A kiosk robot lifts full paper cups with this fork, without any moving grip.
- Cup: 90 mm rim, 62 mm foot, sides 5° off upright, 0.7 kg full. It stands on a tray, is entered from the side near its foot, then lifted straight up.
- Mounting: a round adapter, 66.92 mm across, lies from 6 to 18 mm in front of the wrist's shoulder face. It has four M4 threads at 12 mm, at 12° either side of the top and 157.5° either side of it.
- Cup centre: 240 to 290 mm in front of that face, so that the wrist stays outside the machine.
- The wrist is 92 mm across at its widest, and must pass above the tray while the fork is at the cup's foot.
- Strength: 2 kg at the cup's centre.
- Hot splashes and wiping; customers see it.
- 1,000 a year.

A hollow round body, a bar and a thin ring in one seamless piece call for a casting. A356 in a gravity die, with a sand core for the body, suits 1,000 a year. The body's seat for the adapter is then bored, the screw holes are drilled and spot-faced, and the fork is painted.

The fingers are 20 mm high and tapered 5°, so a rising fork seats the cup at 78 mm diameter. Their mouth is 69 mm at the top and 65 mm below: it passes the foot but not the seated cup. Tips 18 mm long flare at 18° to guide the cup in.

The bar's top lies 36 mm under the axis. The fingers then end at 56 mm, 10 mm below the wrist's widest part. The bar is 31 × 12 mm, hollowed 7.5 mm from below to save weight. With 2 kg in the fork, the hollow section sees about 9 MPa. The body's wall is 3.2 mm, and 5.5 mm round the adapter.

CAD program (CadQuery, mm):

```python
"""Cup fork."""

import math
import cadquery as cq

LEAD_IN = 0.5
STOCK = 1.5  # on the machined faces of castings
CAST_FILLET = 1.6
TOOL_SHOULDER = -22
TOOL_FACE = -28
ADAPTER_R = 33.5
ADAPTER_T = 12
FORK_SCREWS, FORK_SCREW_AT, M4_CLEAR = (12, 157.5, 202.5, 348), -12, 4.3
FORK_SPOT_D, FORK_SPOT = 8.5, 1.2
FORK_R, FORK_WALL, FORK_BODY, FORK_SLANT, FORK_EDGE = 39, 3.2, 77, 26, 2
BAR_DROP, BAR_T, BAR_W, BAR_EDGE, GUSSET_AT, NECK_BLEND = 36, 12, 31, 2, 80, 6
HOLLOW_AT, HOLLOW_L, HOLLOW_W, HOLLOW_DEPTH = 168, 100, 21, 7.5  # in the arm's underside
CUP_AT, CUP_R, CUP_TAPER, FINGER_H, FINGER_R, FINGER_SHIFT = 267, 39, 5, 20, 43.5, 2.5
FINGER_OPEN, TIP_L, TIP_T, TIP_FLARE = 62, 18, 3, 18  # the tips ramp into the throat, which passes the foot of a cup; lifting seats the cup in the taper


def tan(degrees):
    return math.tan(math.radians(degrees))


def cross_bore(part, angles, d, depth):
    """Holes into the round body, square to its axis."""
    for a in angles:
        out = (0, math.sin(math.radians(a)), math.cos(math.radians(a)))
        place = cq.Plane((-FORK_SCREW_AT, FORK_R * out[1], FORK_R * out[2]), (1, 0, 0), out)
        part = part.cut(cq.Workplane(place).workplane(offset=-depth).circle(d / 2).extrude(depth + 0.3))
    return part


def cut_above(part, plane, offset=0):
    return part.cut(cq.Workplane(plane).workplane(offset=offset).box(400, 400, 200, centered=(True, True, False)))


FORK_MOUTH = cq.Plane((0, 0, 0), (0, 0, 1), (-1, 0, 0))  # z toward the flange, x up
FORK_SEAT = TOOL_SHOULDER - TOOL_FACE + ADAPTER_T
FORK_FRONT = cq.Plane((FORK_BODY, 0, FORK_R), (0, 1, 0), (1, 0, tan(FORK_SLANT)))
FORK_DRAFT = 2
THROAT = CUP_AT + CUP_R * math.cos(math.radians(FINGER_OPEN))
BAR_TOP = -BAR_DROP


def tip_corners(side, drop):
    """A finger's tip so far under its top edge: inside at the throat, inside and outside at its end, outside at the throat. It leans with the cup."""
    lean = drop * tan(CUP_TAPER)
    inside, outside = (math.sqrt((r - lean) ** 2 - (THROAT - centre) ** 2) for r, centre in ((CUP_R, CUP_AT), (FINGER_R, CUP_AT - FINGER_SHIFT)))
    reach = TIP_L - drop * tan(FORK_DRAFT)
    end = inside + reach * tan(TIP_FLARE)
    corners = [(THROAT, inside), (THROAT + reach, end), (THROAT + reach, end + TIP_T), (THROAT, outside)]
    return [(x, side * y, BAR_TOP - drop) for x, y in corners]


def bar_section(rise):
    """The drafted section of the bar, from the arm's underside to so far above its top."""
    low, high = (BAR_W / 2 + r * tan(FORK_DRAFT) for r in (-BAR_T, rise))
    bottom, top = BAR_TOP - BAR_T, BAR_TOP + rise
    return cq.Sketch().polygon([(-low, bottom), (low, bottom), (high, top), (-high, top), (-low, bottom)])


def finger_cone(r, x):
    return cq.Workplane(
        obj=cq.Solid.makeCone(r - FINGER_H * tan(CUP_TAPER), r, FINGER_H, cq.Vector(x, 0, BAR_TOP - FINGER_H), cq.Vector(0, 0, 1))
    )


def fork_outside():
    fingers = finger_cone(FINGER_R, CUP_AT - FINGER_SHIFT).cut(
        cq.Workplane("XY", origin=(THROAT, 0, BAR_TOP)).box(CUP_R, 3 * CUP_R, 3 * FINGER_H, centered=(False, True, True))
    )

    gusset = cq.Plane((GUSSET_AT, 0, BAR_TOP), (0, 1, 0), (-1, 0, -1))
    blend = (
        bar_section(BAR_T)
        .vertices("<Y")
        .fillet(BAR_EDGE)
        .reset()
        .circle(FORK_R - 0.05)
        .clean()
        .reset()
        .vertices(cq.selectors.BoxSelector((-BAR_W, BAR_TOP - 2, -1), (BAR_W, BAR_TOP + 2, 1)))
        .fillet(NECK_BLEND)
        .reset()
    )
    neck = cq.Workplane("YZ").placeSketch(blend).extrude(2 * FORK_BODY)
    neck = cut_above(neck, gusset)
    neck = cut_above(neck, FORK_FRONT, -FORK_EDGE / 2)
    neck = cut_above(neck, "XY", BAR_TOP + 4)

    hollow = (
        cq.Workplane("XY", origin=(HOLLOW_AT, 0, BAR_TOP - BAR_T))
        .slot2D(HOLLOW_L, HOLLOW_W)
        .extrude(HOLLOW_DEPTH, taper=2 * FORK_DRAFT)
        .faces(">Z")
        .edges()
        .fillet(CAST_FILLET)
    )
    arm_at = GUSSET_AT + 2 * BAR_T
    arm = (
        cq.Workplane("YZ")
        .workplane(offset=arm_at)
        .placeSketch(bar_section(0).vertices().fillet(BAR_EDGE).reset())
        .extrude(CUP_AT - CUP_R + 5 - arm_at)
        .cut(hollow)
    )

    fork = (
        cq.Workplane(FORK_MOUTH)
        .workplane(offset=-2 * FORK_BODY)
        .cylinder(2 * FORK_BODY + STOCK, FORK_R, centered=(True, True, False))
    )
    fork = cut_above(fork, FORK_FRONT)
    fork = fork.edges().filter(lambda e: e.geomType() == "ELLIPSE").fillet(FORK_EDGE)
    fork = fork.union(neck).union(arm).union(fingers).cut(finger_cone(CUP_R, CUP_AT))
    for side in (1, -1):
        tip = cq.Solid.makeLoft([cq.Wire.makePolygon(tip_corners(side, drop), close=True) for drop in (0, FINGER_H)], True)
        fork = fork.union(cq.Workplane(obj=tip))
    return fork


def fork_inside():
    """The machined mouth and seat, and the cored hollow behind them."""
    inside = (
        cq.Workplane("XZ")
        .polyline([
            (-10, 0),
            (-10, FORK_R + 1),
            (2, FORK_R + 1),
            (0, FORK_R - 1),
            (0, ADAPTER_R + LEAD_IN),
            (LEAD_IN, ADAPTER_R),
            (FORK_SEAT, ADAPTER_R),
            (FORK_SEAT, ADAPTER_R - 4),
            (FORK_SEAT + 3, ADAPTER_R - 4),
            (FORK_SEAT + 8, FORK_R - FORK_WALL),
            (2 * FORK_BODY, FORK_R - FORK_WALL),
            (2 * FORK_BODY, 0),
        ])
        .close()
        .revolve(360, (0, 0), (1, 0))
    )
    return cut_above(inside, FORK_FRONT, -FORK_WALL)


def make_cup_fork():
    fork = fork_outside().cut(fork_inside())
    fork = cross_bore(fork, FORK_SCREWS, FORK_SPOT_D, FORK_SPOT)
    return cross_bore(fork, FORK_SCREWS, M4_CLEAR, FORK_R - ADAPTER_R + 1)


result = make_cup_fork()
```
